Home and menu on a child's tablet robot are two leaf-shaped keys, side by side at the bottom of the key panel. Design what the finger presses and what returns it.

All in mm: X across and Y up the face from the display centre, Z forward from the seam between the front and rear shells.
- The right-hand leaf has rounded tips at (9.7, −94.1) and (1.4, −107.8), its outer flank passes (7.9, −102.2), and its inner flank rounds off (1.1, −98.2). The other mirrors it. The panel's openings are 0.25 larger all round.
- The panel's inside is a plane: Z 2.5 at Y −94.8, rising 6° downward. Outside it is hollow, radius 125, lowest at Y −82, Z 3.9.
- Switch plungers: (±4.9, −100.4), tops at Z −1.4, 0.5 stroke, 2 N.
- Bosses 4.6 across at (±28.5, −104) reach the switch board at Z −6.5.
- The shell's floor is at Y −111.2. Another key lies directly above.

A child may pull a cap with 90 N. Quantity: 30,000 a year.

There is no room for arms above or below the leaves, so they reach in from the sides. Each hangs on an arm 3 mm wide and 1 mm thick that starts at a boss and runs about 17 mm free to the cap. That is soft enough to add only about 0.2 N over the 0.8 mm press.

Both keys are one injection moulding in white ABS. A tie 1.3 mm wide and 2 mm thick runs below them, 0.65 mm clear of the shell's floor, and joins the two sleeves that sit on the bosses. It makes one part to place. A 1.3 mm slit between the leaves lets each move alone.

A flange, 1 mm thick and 0.65 mm wide, lies behind the panel round each leaf and takes a pull instead of the arm. The caps are hollow with 1.2 mm walls. Inside each, a drafted blade runs back as the stem and ends 0.3 mm short of its plunger, so scatter does not hold the switch closed.

CAD program (FreeCAD, mm):

```python
"""Petal tree."""

import math
import FreeCAD as App
import Part
from FreeCAD import Vector

DRAFT = 0.6
FIT = 0.1
LEAD_IN = 0.4
FACE_Z = 7
PANEL_R = 125
PANEL_Y = -82
PANEL_Z = 3.9
SMALL_BOSS = 4.6
COLLAR_GAP, COLLAR_T = 0.15, 1.2  # the sleeves' gap round their bosses, and their wall
KEY_Y = -94.8
KEY_PROUD = 1.7
KEY_EDGE_R = 1
LEAF = [(4.8, 6.3), (3, -1.8), (-3.5, -7.4), (-3.8, 2.2)]
LEAF_TIP_R, LEAF_FLANK_R = 1.5, 8
KEY_AT = (4.9, -100.4)
KEYS = {"home": -1, "menu": 1}
KEY_SEAT_Z, KEY_SEAT_TILT, KEY_WALL, KEY_FLANGE, KEY_FLANGE_T, KEY_STEM, KEY_STEM_Z = 2.5, 6, 1.2, 0.65, 1, (1.15, 3.4), -1.1
KEY_ROOT_R = 0.5  # inside the caps
TACT_H = 5.1
KEY_FREE = 0.3  # from stem to plunger: with all scatter one way (0.5) a switch is still 0.1 short of its earliest make
KEY_BOARD_Z = KEY_STEM_Z - KEY_FREE - TACT_H
KEY_SCREW_X = 28.5
KEY_SCREW_Y = -104
SPINE_T = 2
ARM_W = 3
TIE_Y = -109.9
TIE_W = 1.3
PETAL_SLIT = 1.3
PETAL_STEM_TURN = 60
FAR = 100


def key_seat(rise=0):
    """All that lies below the sloping inside of the key panel, on which the keys' flanges bear."""
    below = Part.makeBox(2 * FAR, 2 * FAR, FAR, Vector(-FAR, -FAR, -FAR))
    below.Placement = App.Placement(Vector(0, KEY_Y, KEY_SEAT_Z + rise), App.Rotation(Vector(1, 0, 0), -KEY_SEAT_TILT))
    return below


def post(x, y, d, tip, root):
    """A drafted round boss or pin, d across at its tip."""
    grow = (root - tip) * math.tan(math.radians(DRAFT))
    return Part.makeCone(d / 2, d / 2 + grow, root - tip, Vector(x, y, tip))


def mouth(x, y, d, z, way):
    """The lead-in of a bore that opens at z and runs along Z in that way."""
    return Part.makeCone(d / 2 + LEAD_IN + FIT, d / 2 - FIT, LEAD_IN + 2 * FIT, Vector(x, y, z - way * FIT), Vector(0, 0, way))


def panel_hollow(rise=0):
    """What lies before the concave key panel."""
    return Part.makeCylinder(PANEL_R - rise, 2 * FAR, Vector(-FAR, PANEL_Y, PANEL_Z + PANEL_R), Vector(1, 0, 0))


def key_outline(grow, side, z=0):
    """The rounded leaf of a key, in its place at height z."""
    tip, crest, other, heel = [Vector(side * (KEY_AT[0] + x), KEY_AT[1] + y, z) for x, y in LEAF]
    flank = Part.Circle(tip, crest, other)
    centre, radius = flank.Center, flank.Radius
    tip_r, heel_r = max(LEAF_TIP_R + grow, KEY_EDGE_R), LEAF_FLANK_R + grow
    inset = tip_r - grow

    # the straight sides run from the heel, with their normals pointing into the leaf
    along = [(end - heel).normalize() for end in (tip, other)]
    inward = [((crest - heel) - u * (crest - heel).dot(u)).normalize() for u in along]

    # each tip's rounding: its ends on the flank and on the straight side, and its middle
    tips = []
    for u, n in zip(along, inward):
        start = heel + n * inset
        to_centre = centre - start
        reach = to_centre.dot(u) + math.sqrt((radius - inset) ** 2 - to_centre.dot(n) ** 2)
        middle = start + u * reach
        out = (middle - centre).normalize()
        tips.append((middle + out * tip_r, middle + (out - n).normalize() * tip_r, middle - n * tip_r))
    (tip_flank, tip_mid, tip_side), (other_flank, other_mid, other_side) = tips

    half = along[0].getAngle(along[1]) / 2
    bisector = (along[0] + along[1]).normalize()
    heel_centre = heel + bisector * (LEAF_FLANK_R / math.sin(half))
    heel_tip, heel_other = [heel_centre - n * heel_r for n in inward]

    return Part.Wire([
        Part.Arc(tip_flank, centre + (crest - centre).normalize() * (radius + grow), other_flank).toShape(),
        Part.Arc(other_flank, other_mid, other_side).toShape(),
        Part.LineSegment(other_side, heel_other).toShape(),
        Part.Arc(heel_other, heel_centre - bisector * heel_r, heel_tip).toShape(),
        Part.LineSegment(heel_tip, tip_side).toShape(),
        Part.Arc(tip_side, tip_mid, tip_flank).toShape(),
    ])


def seat_z(y):
    return KEY_SEAT_Z + (KEY_Y - y) * math.tan(math.radians(KEY_SEAT_TILT))


def key_stem(side, length, top):
    """The drafted blade that presses the switch, and runs on inside the cap as its rib."""
    height = top - KEY_STEM_Z
    grow = height * math.tan(math.radians(DRAFT))
    a, b = KEY_STEM[0] / 2, length / 2
    blade = Part.makeWedge(-a, 0, -b, -b - grow, -a - grow, a, height, b, b + grow, a + grow)
    turn = App.Rotation(Vector(0, 0, 1), side * PETAL_STEM_TURN) * App.Rotation(Vector(1, 0, 0), 90)
    blade.Placement = App.Placement(Vector(side * KEY_AT[0], KEY_AT[1], KEY_STEM_Z), turn)
    return blade


def key_cap(side):
    """The cap of that key, from the panel's inside outward."""
    top = FACE_Z + 4
    cap = Part.makeLoft([key_outline(0.04, side), key_outline(0.04 - 0.2, side, top)], True, True)
    cap = cap.cut(panel_hollow(KEY_PROUD))
    face = max(cap.Faces, key=lambda f: f.CenterOfMass.z)
    return cap.makeFillet(KEY_EDGE_R, face.Edges).cut(key_seat())


def key_hollow(side):
    """The room that hollows the cap on both sides of its stem's rib."""
    top = FACE_Z + 4
    room = Part.makeLoft([key_outline(-KEY_WALL, side, -1), key_outline(-KEY_WALL - 0.15, side, top - 1)], True, True)
    room = room.cut(panel_hollow(KEY_PROUD - KEY_WALL)).cut(key_stem(side, FAR, top))
    turn = math.radians(side * PETAL_STEM_TURN)
    across = Vector(math.cos(turn), math.sin(turn), 0)
    middle = Vector(side * KEY_AT[0], KEY_AT[1], 0)

    def is_root(edge):
        # round the top, and upright where the rib meets the wall
        c = edge.CenterOfMass
        return c.z > 4 or (c.z > 0 and abs((c - middle).dot(across)) < KEY_STEM[0] / 2 + 0.1)

    return [half.makeFillet(KEY_ROOT_R, [e for e in half.Edges if is_root(e)]) for half in room.Solids]


def rectangle(x, y, length, width):
    """A face of that size, centred on x, y."""
    return Part.makePlane(length, width, Vector(x - length / 2, y - width / 2, 0))


def on_seat(outlines, thickness):
    """A plate of those outlines that lies against the inside of the key panel."""
    prisms = [face.translated(Vector(0, 0, -FACE_Z)).extrude(Vector(0, 0, 2 * FACE_Z)) for face in outlines]
    plate = prisms[0].multiFuse(prisms[1:]).removeSplitter()
    return plate.common(key_seat()).cut(key_seat(-thickness))


def key_tree(web, bar, boss_y):
    """Hollow caps with their flanges and stems on a springy web, and a stiff bar with two sleeves that the key board traps on its bosses."""
    back, foot, wide = KEY_BOARD_Z + FIT, seat_z(boss_y), SMALL_BOSS + 2 * COLLAR_GAP
    sleeves = [post(x, boss_y, wide + 2 * COLLAR_T, back, foot + 1).common(key_seat()) for x in (KEY_SCREW_X, -KEY_SCREW_X)]
    caps = [key_cap(side) for side in KEYS.values()]
    tree = web.multiFuse([bar] + sleeves + caps).removeSplitter()
    for side in KEYS.values():
        for hollow in key_hollow(side):
            tree = tree.cut(hollow)
    tree = tree.multiFuse([key_stem(side, KEY_STEM[1], seat_z(KEY_AT[1])) for side in KEYS.values()])
    for x in (KEY_SCREW_X, -KEY_SCREW_X):
        tree = tree.cut(post(x, boss_y, wide, back, foot + 1))
        tree = tree.cut(mouth(x, boss_y, wide + 2 * FIT, foot - LEAD_IN, -1))
        tree = tree.cut(post(x, boss_y, wide + 4 * FIT + 2 * LEAD_IN, foot - LEAD_IN + FIT, foot + 1))
    return tree.removeSplitter()


def make_petal_tree():
    """The home and menu keys reach in from the lower bosses. Their flanges lie too near the power key's to share its mould."""
    y, inner = KEY_SCREW_Y, KEY_AT[0] - 1
    flanges = [Part.Face(key_outline(KEY_FLANGE, side)) for side in KEYS.values()]
    arms = [rectangle(side * (KEY_SCREW_X + inner) / 2, y, KEY_SCREW_X - inner, ARM_W) for side in (1, -1)]
    slit = Part.makeBox(PETAL_SLIT, 3 * FAR, 2 * FAR, Vector(-PETAL_SLIT / 2, -1.5 * FAR, -FAR))
    web = on_seat(flanges + arms, KEY_FLANGE_T).cut(slit)
    tie = [rectangle(0, TIE_Y, 2 * KEY_SCREW_X + ARM_W, TIE_W)]
    tie += [rectangle(side * KEY_SCREW_X, (TIE_Y + y) / 2, ARM_W, y - TIE_Y) for side in (1, -1)]
    return key_tree(web, on_seat(tie, SPINE_T), y)


result = make_petal_tree()
Part.show(result)
```
